Tape wears the aluminium trough that leads it to a feeder's pickup. Design a renewable lining, changed lane by lane.

Datum: the pocket at pickup, the lane's middle, and the tape's underside.

- Tape: 8 mm wide. Pockets up to 4.4 mm wide and 2.5 mm deep, centred 1.25 mm off the middle; feed holes on the other side. Minimum bend radius 25 mm.
- Seat: floor 4.6 mm down, from 12 mm ahead to 94 mm behind. Its wall is 0.95 mm off the middle on the hole side. The pocket side is open; a guide's flange passes there at 4.2 mm.
- Presser: up to 2 N, 4.5 mm behind. From 7 mm ahead to 19.2 mm behind, the hole side's deck is cut 0.55 mm low and the wall stands at 1.8 mm. Further back the deck is 0.1 mm high.
- Entry: the deck climbs 1.6 mm between 87 and 73 mm behind.
- A 2.5 mm set screw in the lane's middle, 57 mm behind, must stay reachable. The seat's wall swerves out to 1.8 mm there.

40,000 a year, plus spares.

This is a wear part, so it should be cheap and come out with two small screws. I stamp and bend it from 0.5 mm 304 strip and fix it with M1.6 screws in the trough's floor.

An upright on the open side carries the tape's narrow edge. It lies 3.5 to 4.0 mm off the middle, just outside the widest pocket and 0.2 mm clear of the guide's flange. Under the presser, to 19 mm behind the pickup, the section continues up the trough's other wall and out as a flange. There both edges of the tape are pressed on steel. The flange lies 0.1 mm lower than the deck behind it, so the tape steps down and cannot catch.

At the rear, the upright falls by about 6° and ends 0.3 mm under the deck, again so that nothing catches. That break has a radius of 25 mm, the tightest bend that the tape allows, and takes only 1.4 mm of the edge on either side. A radius of 10 mm would miss the 25 mm asked, though only over this small angle.

A notch 4 mm wide leaves the set screw free.

The model, in OpenSCAD:

```openscad
/* Edge rail. A renewable steel lining of the trough. Its upright carries the tape's narrow edge, and under the presser its flange carries the other.
Its origin is level with its seat, in the lane's middle, 17 mm ahead of the pickup; x runs to the rear, and y to the pocket side. */

$fn = 96;
eps = 0.01;

CLEAR = 1.7;  // ISO 273 clearance hole for M1.6
LANE = 5.25;  // half the lane pitch
TAPE_W = 8;
HOLE_EDGE = 1.75;
HOLE_TO_POCKET = 3.5;
HOLE_Y = HOLE_EDGE - TAPE_W / 2;  // from the lane's middle
POCKET_Y = HOLE_Y + HOLE_TO_POCKET;
TROUGH_W = 4.4;  // for embossed pockets
TROUGH_DEEP = 2.6;
DECK = 104.5;
LOW_DECK = 103;
TROUGH_H = LOW_DECK - TROUGH_DEEP;

GUIDE = 74;
EDGE_RAIL_T = 0.5;
EDGE_RAIL_X = [12.5, 91, 107.5];  // front end, start of its fall, rear end
EDGE_SCREWS_X = [50.5, 84];
EDGE_SCREW_Y = 1.05;
TROUGH_WALL = POCKET_Y - TROUGH_W / 2;
EDGE_SEAT_H = TROUGH_H - EDGE_RAIL_T;
LINER_END = 36;
KEEPER_NOTCH = [4, 1.5];

t = EDGE_RAIL_T;
x0 = EDGE_RAIL_X[0];
fall = EDGE_RAIL_X[1];
x1 = EDGE_RAIL_X[2];
high = DECK - EDGE_SEAT_H;
notch = KEEPER_NOTCH[0];
reach = KEEPER_NOTCH[1];
wall = TROUGH_WALL - 0.05 - t / 2;
upright = (TAPE_W - t) / 2;
inner = TROUGH_WALL + 0.05;
angle = [[upright, t / 2], [upright, high]];

function unit(v) = v / norm(v);

function box(x0, x1, y0, y1, radius) =
    [[x0, y0, radius], [x1, y0, radius], [x1, y1, radius], [x0, y1, radius]];

// The points of an arc of radius r that rounds the corner p between a and b.
function turn(a, p, b, r) =
    let (
        u = unit(a - p),
        v = unit(b - p),
        between = acos(u * v),
        centre = p + (u + v) * r / sin(between),
        way = sign(cross(-u, v)),
        start = atan2(-u.y, -u.x) - 90 * way,
        sweep = 180 - between,
        steps = ceil($fn * sweep / 360)
    )
    [for (i = [0 : steps])
        let (at = start + way * sweep * i / steps)
        centre + r * [cos(at), sin(at)]];

// A face through corners [x, y, radius].
module outline(corners) {
    n = len(corners);
    points = [for (c = corners) [c.x, c.y]];
    polygon([for (k = [0 : n - 1])
        each corners[k].z == 0
            ? [points[k]]
            : turn(points[(k + n - 1) % n], points[k], points[(k + 1) % n], corners[k].z)]);
}

// The corners on one side of a strip, left (s = 1) or right (s = -1) of its middle line.
function side(path, t, r, s) =
    let (
        n = len(path),
        ways = [for (k = [0 : n - 2]) unit(path[k + 1] - path[k])]
    )
    [for (k = [0 : n - 1])
        let (
            a = ways[max(k - 1, 0)],
            b = ways[min(k, n - 2)],
            q = path[k] + s * [-a.y - b.y, a.x + b.x] * (t / 2 / (1 + a * b)),
            bend = cross(a, b)
        )
        [q.x, q.y, abs(bend) < 1e-6 ? 0 : bend * s > 0 ? r : r + t]];

// The corners of a strip t thick along a middle line, with inside radius r at its bends.
function strip(path, t, r) =
    let (left = side(path, t, r, 1))
    concat(side(path, t, r, -1), [for (k = [len(left) - 1 : -1 : 0]) left[k]]);

// A cross-section in YZ, extruded from one x to another.
module along(from, to) {
    translate([from, 0, 0])
        rotate([90, 0, 90])
            linear_extrude(to - from)
                children();
}

difference() {
    intersection() {
        union() {
            along(x0, LINER_END)
                outline(strip(concat([[-TAPE_W / 2, high - t / 2], [wall, high - t / 2], [wall, t / 2]], angle), t, t));
            along(LINER_END, x1)
                outline(strip(concat([[inner, t / 2]], angle), t, t));
        }
        translate([0, LANE, 0])
            rotate([90, 0, 0])
                linear_extrude(2 * LANE)
                    outline([[x0, 0, 0], [x1, 0, 0], [x1, LOW_DECK - EDGE_SEAT_H - 0.3, 0.5], [fall, high, 25], [x0, high, 0]]);
    }
    // relief behind the flange's bend, notch over the pivot's set screw, and screw holes
    translate([0, 0, -eps])
        linear_extrude(t + 2 * eps) {
            outline(box(LINER_END, LINER_END + 3 * t, -LANE, inner + 2 * t, t));
            outline(box(GUIDE - notch / 2, GUIDE + notch / 2, -LANE, reach, 1.5));
            for (x = EDGE_SCREWS_X)
                translate([x, EDGE_SCREW_Y])
                    circle(d = CLEAR);
        }
}
```
